- Body of a drone's plug-in battery, 6 kg complete, lifted in and out many times a day.
- Datum: the pack's upright axis, x = y = 0; heights from the ground.
- Contents: cells 146 x 108 mm in plan, with a 6 mm foam pad on each broad face (y = ±54) that should be lightly squeezed. Cells and board reach from z = 78 to 306.
- Bay: guides at both sides leave x = ±87.5 free, with an upright groove 8.6 mm wide in the middle of each, 12 mm deep. Free depth: y = -72 to 68.
- End caps, 28 mm deep, below z = 104 and above z = 394, each held by four M4 screws at (±79, ±53).
- Two hanging plates carry the pack, one at each side on y = 0, each by M4 screws at z = 336 and 349. Landings triple the weight.
- Plug on the +y face: M4 at x = ±35, z = 341 and 377; three spigots for its leads, 11.6 mm across, at x = 0 and ±16, z = 368.
- 3,000 a year.

Guides, cells and cap screws all want the same section from end to end, so the case is an extrusion in 6063-T6, sawn to 290 mm. Aluminium also spreads the cells' heat.

Outside it measures 174 x 122 mm with a 1.6 mm wall. That leaves 118.8 mm inside for 120 mm of cells and pads, so each pad is squeezed by 0.6 mm, and no rib presses on a broad face.

A rail 8 mm wide and 4 mm high runs down each side and slides in the bay's groove with 0.3 mm of play a side. Rail and wall together are 5.6 mm thick, enough for the M4 threads of the hanging plates. At three times its weight the pack puts 177 N on four screws, about 44 N each.

The four corners are thickened round screw ports, which the die forms and a tap finishes, 12 mm deep at each end. They stay 2 mm clear of the cells. The holes for the hanging plates and the plug are drilled through the sides afterwards.

The part in FreeCAD (millimetres):

```python
"""Battery case."""

import FreeCAD as App
import Part
from FreeCAD import Vector


def corners(x, y, at=(0, 0)):
    return [(at[0] + i * x, at[1] + j * y) for i in (1, -1) for j in (1, -1)]


PITCH = {2.5: 0.45, 3: 0.5, 4: 0.7, 5: 0.8, 6: 1}
BAY_HALF = 102
BATTERY_HALF = (87, 61)
BATTERY_Z = (104, 394)
BATTERY_CORNER = 12
BATTERY_WALL = 1.6
RAIL_HALF = 4
RAIL_OUT = 4
BATTERY_SCREWS = corners(79, 53)
PLUG_SCREWS, PLUG_LEADS, PLUG_LEAD_D = corners(35, 18, (0, 359)), [(-16, 368), (0, 368), (16, 368)], 12
REST_SCREWS = [(0, 336), (0, 349)]
CLINCH = {3: (4.2, 6.3, 1.5), 4: (5.4, 7.9, 2), 5: (6.4, 8.7, 2)}  # hole, body and height of self-clinching nuts
FRONT = App.Placement(Vector(), App.Rotation(Vector(1, 0, 0), 90))  # x across, z up; heights on it run toward -y
SIDE = App.Placement(Vector(), App.Rotation(Vector(1, 1, 1), 120))  # y across, z up; heights on it run toward +x


def holes(points, d, z0, z1, on=App.Placement()):
    """Round cutters, d across, from z0 to z1."""
    return [
        Part.makeCylinder(d / 2, abs(z1 - z0), Vector(x, y, min(z0, z1))).transformed(on.toMatrix())
        for x, y in points
    ]


def battery_block(inset=0):
    x, y = (v - inset for v in BATTERY_HALF)
    z0, z1 = BATTERY_Z
    block = Part.makeBox(2 * x, 2 * y, z1 - z0, Vector(-x, -y, z0))
    upright = [e for e in block.Edges if e.BoundBox.ZLength > 1]
    return block.makeFillet(BATTERY_CORNER - inset, upright)


def screw_fill(x, y, turn):
    """Material round a screw, running out into the corner of the wall."""
    end = Part.Arc(Vector(0, 4, 0), Vector(-4, 0, 0), Vector(0, -4, 0)).toShape()
    sides = Part.makePolygon([Vector(0, -4, 0), Vector(8, -4, 0), Vector(8, 4, 0), Vector(0, 4, 0)])
    profile = Part.Face(Part.Wire([end] + sides.Edges))
    fill = profile.extrude(Vector(0, 0, BATTERY_Z[1] - BATTERY_Z[0]))
    return fill.rotated(Vector(), Vector(0, 0, 1), turn).translated(Vector(x, y, BATTERY_Z[0]))


rail_x = BATTERY_HALF[0] + RAIL_OUT
rails = Part.makeBox(2 * rail_x, 2 * RAIL_HALF, BATTERY_Z[1] - BATTERY_Z[0],
                     Vector(-rail_x, -RAIL_HALF, BATTERY_Z[0]))
case = battery_block().fuse(rails).removeSplitter()

cavity = battery_block(BATTERY_WALL)
for (x, y), turn in zip(BATTERY_SCREWS, (45, -45, 135, -135)):
    cavity = cavity.cut(screw_fill(x, y, turn))
case = case.cut(cavity)

back = -BATTERY_HALF[1]
case = case.cut(holes(BATTERY_SCREWS, 4 - PITCH[4], *BATTERY_Z))
for z, way in zip(BATTERY_Z, (1, -1)):
    case = case.cut(holes(BATTERY_SCREWS, 4, z, z + way * 12))
case = case.cut(holes(PLUG_SCREWS, CLINCH[4][0], back, back + BATTERY_WALL, on=FRONT))
case = case.cut(holes(REST_SCREWS, 4, -BAY_HALF, BAY_HALF, on=SIDE))
case = case.cut(holes(PLUG_LEADS, PLUG_LEAD_D, back, back + 5, on=FRONT))

result = case.removeSplitter()
Part.show(result)
```
